- Carries the tread of a vehicle's only driven wheel and joins it to the gearbox hub.
- Tread: polyurethane, 80 mm wide, cast on by a wheel maker. It needs a 200 mm seat less 0.1 mm for the bond.
- Datum: the tread's middle plane. The hub's face lies 22 mm from it, toward the gearbox.
- Hub: 112 mm face, 60 mm pilot standing out 10 mm, five M12 threads on an 86 mm circle.
- The gearbox casing, 182 mm across, starts 46 mm from the middle plane; its neck, 124 mm across, starts at 35 mm.
- Nothing may stand out beyond the tread's outer side.
- Load: about 10 kN on the wheel; torque 350 N m driving and 480 N m braking, both ways.
- Worn treads are renewed by swapping the wheel.
- 40 a year.

At 40 a year a casting pattern does not pay, so the rim is turned from a sawn C45 billet. The tread seat, the 60.04 mm pilot bore and the web's face toward the hub are turned in one setting, from the gearbox side, with the billet left long enough to grip at its other end. That keeps the tread true to the hub.

A 13 mm web seats on the hub's face, 22 mm off the middle plane. The M12 heads then lie inside the rim, well short of its outer side. The wall under the tread is 12 mm thick at both ends and grows to 14 and 16 mm at the web, where the wheel load turns inward.

Braking sets the joint: 480 N m at a 43 mm radius is 11.2 kN. Five M12 screws at about 40 kN each hold 30 kN by friction at 0.15, so the screws are not loaded in shear. Both edges of the tread seat are chamfered by 1 mm.

The part in CadQuery (millimetres):

```python
"""Drive wheel rim. z = 0 is the tread's middle plane, and z points away from the gearbox; the web seats on the gearbox's hub at z = -22."""

import cadquery as cq

CLEAR = {3: 3.4, 4: 4.5, 5: 5.5, 6: 6.6, 8: 9, 10: 11, 12: 13.5, 16: 17.5}  # ISO 273
TYRE_BOND = 0.1
WHEEL_W = 80
RIM_D = 200
HUB_Y = 22
HUB_PILOT = 60
HUB_PCD = 86
HUB_N = 5
RIM_WEB = 13


def section(*points):
    """Half of a round piece, as radius and height."""
    return cq.Workplane("XZ").polyline(points).close()


r, w, pilot = (RIM_D - TYRE_BOND) / 2, WHEEL_W / 2, HUB_PILOT / 2 + 0.02
rim = section((r - 12, -w), (r - 1, -w), (r, 1 - w), (r, w - 1), (r - 1, w), (r - 12, w), (r - 16, RIM_WEB - HUB_Y), (pilot, RIM_WEB - HUB_Y),
              (pilot, 0.8 - HUB_Y), (pilot + 0.8, -HUB_Y), (r - 14, -HUB_Y)).revolve(360, (0, 0), (0, 1))
bolts = (
    cq.Workplane("XY", origin=(0, 0, -HUB_Y))
    .polarArray(HUB_PCD / 2, 0, 360, HUB_N)
    .circle(CLEAR[12] / 2)
    .extrude(RIM_WEB)
)

result = rim.cut(bolts)
```
